Floor of a cleanroom robot's base; it ties the frame together. Positions are x, y in mm from the swivel axis, y to the rear.

- Standing on it, tapped M8: four posts at ±167.5, -110 and 185; a wall at ±30 and ±85, 179.
- It is bolted to a flat bed by four M12 from below, at ±130, -95 and ±128, 176. Or it hangs from posts and wall.
- Motor pillars, M6: -165, -8; -112, -8; -165, 122; -130, 122. Jack block, M6: -151 and -123, 156.
- Two buffers at ±77, 90 with M8 studs 10 long; a runaway lift brings about 13 kN on the pair.
- The lift screw's lower bearing, 32 x 9, at 0, 125, its underside 3.5 over the bed, must float axially. The screw is held at its top, 790 up; its lower end, with a circlip under the bearing, reaches down to 0.5 over the bed.
- Cable clamps, M4: ±70, -41 and 149, 30. Earth, M5: 140, 155.
- Covers' outer faces: x ±181.5, y -121.5 and 196.5.
- 120 a year.

The hanging case sets the strength. 13 kN at y 90, between the wall and the front posts, gives 13 kN x 89 x 200 / 289 = 801 N m. At 12 mm thick, less the two stud holes, that is 801,000 / 8,330 mm³ = 96 MPa, low for S235 steel.

Twelve millimetres also takes the 10 mm buffer studs and the bearing. Its seat is bored 32 across and 10 deep, which leaves 1.5 mm under the bearing, and a 28 mm hole runs on through for the screw's end and its circlip. That end would meet the bed first, so the float is 0.5 mm. It is enough: 790 mm of steel screw, 30 K warmer than the frame, grow 790 x 30 x 0.000012 = 0.28 mm.

The plate is laser-cut to the covers' outer faces, 363 x 318 mm, so they can stand on its rim. Posts and wall are held by countersunk M8 from below, which keeps the underside flat on the bed. The plate's own threads go right through and are drilled in a jig. Nickel plating keeps the steel from rusting in the cleanroom.

The model, in build123d:

```python
"""Bottom plate."""

import math
from build123d import *

FRAME_X, FRAME_FRONT, FRAME_BACK = 180, -120, 195  # the faces that the covers lie on
FLOOR_T = 12
FLOOR_MOUNTS = [(130, -95), (128, 176)]  # M12 on each side, with no lead over them
COVER_T = 1.5
POST_W = 25
POST_D = 20
WALL_T = 32
WALL_ENDS = [-85, -30, 30, 85]  # M8 in both ends
EARTH_AT = (140, 155)
FLOOR_FRONT, FLOOR_SIDE, CLAMP_SCREW = -50, 158, (0, -9)  # where the lift motor's leads are clamped to the floor
SCREW_Y = 125
FOOT_SEAT_Z = 2
FOOT_BORE = 28
LIFT_MOTOR_X = -137
PILLARS = [(-165, -8), (-112, -8), (-165, 122), (-130, 122)]
JACK_Y = 156
JACK_PITCH = 28
LOW_BUFFER = (77, 90)
LEAD_IN = 0.5
THREAD_PITCH = {3: 0.5, 4: 0.7, 5: 0.8, 6: 1, 8: 1.25, 12: 1.75}
CLEARANCE = {3: 3.4, 4: 4.5, 5: 5.5, 6: 6.6, 8: 9, 12: 13.5}
BEARINGS = {"6002": (15, 32, 9), "6802": (15, 24, 5), "7204": (20, 47, 14)}
CUT = Mode.SUBTRACT
BELOW = (Align.CENTER, Align.CENTER, Align.MAX)
FLIP = Rot(180, 0, 0)


def both_sides(points):
    """The points and their mirror images about x = 0."""
    return [(side * x, y) for side in (1, -1) for x, y in points if x or side > 0]


def on_top(points, z):
    """Seats on a face that looks up; a seat's z points out of its hole."""
    return [Pos(x, y, z) for x, y in points]


def beneath(points, z):
    return [Pos(x, y, z) * FLIP for x, y in points]


def rounded(corners, r=0):
    """A polygon, anticlockwise, with its corners rounded."""
    with BuildSketch() as sketch:
        Polygon(*corners, align=None)
        if r:
            fillet(sketch.vertices(), r)
    return sketch.sketch


def oblong(x0, x1, y0, y1, r=0):
    return rounded([(x0, y0), (x1, y0), (x1, y1), (x0, y1)], r)


def prism(sketch, z0, z1, mode=Mode.ADD, draft=0):
    """The sketch from z0 to z1; with draft it narrows toward z1."""
    face = Pos(0, 0, z0) * sketch
    if draft and z1 < z0:
        face = Pos(0, 0, z0) * mirror(sketch, Plane.XZ, mode=Mode.PRIVATE).rotate(Axis.X, 180)
    return extrude(face, abs(z1 - z0), dir=(0, 0, math.copysign(1, z1 - z0)), taper=draft, mode=mode)


def spun(profile, mode=Mode.ADD, centre=(0, 0)):
    """Revolves a section of (diameter, z) or (diameter, z, chamfer) about an upright axis."""
    return revolve(Pos(*centre) * (Plane.XZ * rounded(section(profile))), Axis((*centre, 0), (0, 0, 1)), mode=mode)


def section(profile):
    """The (radius, z) corners of a turned section, with its chamfers."""
    points, corners = [Vector(p[0] / 2, p[1]) for p in profile], []
    for k, (point, (_, _, *size)) in enumerate(zip(points, profile)):
        neighbours = (points[k - 1], points[(k + 1) % len(points)])
        corners += [point + (other - point).normalized() * size[0] for other in neighbours] if size else [point]
    return [(p.X, p.Y) for p in corners]


def seat(centre, d, mouth, floor):
    """A bored seat from its mouth to its floor, with a lead-in."""
    lead = mouth + math.copysign(LEAD_IN, floor - mouth)
    spun([(0, floor), (d, floor), (d, lead), (d + 2 * LEAD_IN, mouth), (0, mouth)], CUT, centre)


def drilled(seats, d, depth):
    with Locations(*seats):
        Cylinder(d / 2, depth, align=BELOW, mode=CUT)


def tapped(seats, m, depth, through=False):
    drilled(seats, m, depth)
    if not through:
        drilled(seats, m - THREAD_PITCH[m], depth + 3 * THREAD_PITCH[m])


def countersunk(seats, m, depth, sunk=0):
    """For ISO 10642 heads, flush or sunk."""
    drilled(seats, CLEARANCE[m], depth)
    with Locations(*[s * Pos(0, 0, 1) for s in seats]):
        Cone(m / 2, 1.12 * m + sunk + 1, 0.62 * m + sunk + 1, align=BELOW, mode=CUT)


POST_X = FRAME_X - POST_W / 2
POSTS = both_sides([(POST_X, FRAME_FRONT + POST_D / 2), (POST_X, FRAME_BACK - POST_D / 2)])
WALL_POINTS = [(x, FRAME_BACK - WALL_T / 2) for x in WALL_ENDS]
SCREW_AT = (0, SCREW_Y)
JACK_AT, JACK_POINTS = (LIFT_MOTOR_X, JACK_Y), both_sides([(JACK_PITCH / 2, 0)])


def moved(points, by):
    return [(x + by[0], y + by[1]) for x, y in points]


def floor_outline():
    return oblong(-FRAME_X - COVER_T, FRAME_X + COVER_T, FRAME_FRONT - COVER_T, FRAME_BACK + COVER_T, 1)


FLOOR_CLAMPS = [Pos(x, FLOOR_FRONT, FLOOR_T) * Rot(0, 0, 180) for x in (70, -70)] + [Pos(FLOOR_SIDE, 30, FLOOR_T) * Rot(0, 0, -90)]

with BuildPart() as plate:
    prism(floor_outline(), 0, FLOOR_T)
    countersunk(beneath(POSTS + WALL_POINTS, 0), 8, FLOOR_T)
    tapped(on_top(both_sides(FLOOR_MOUNTS), FLOOR_T), 12, FLOOR_T, through=True)
    tapped(on_top(PILLARS + moved(JACK_POINTS, JACK_AT), FLOOR_T), 6, FLOOR_T, through=True)
    tapped(on_top(both_sides([LOW_BUFFER]), FLOOR_T), 8, FLOOR_T, through=True)
    tapped([clamp * Pos(*CLAMP_SCREW) for clamp in FLOOR_CLAMPS], 4, FLOOR_T, through=True)
    tapped(on_top([EARTH_AT], FLOOR_T), 5, FLOOR_T, through=True)
    seat(SCREW_AT, BEARINGS["6002"][1], FLOOR_T, FOOT_SEAT_Z)  # the screw's lower bearing floats in it
    drilled(on_top([SCREW_AT], FLOOR_T), FOOT_BORE, FLOOR_T)

result = plate.part
```
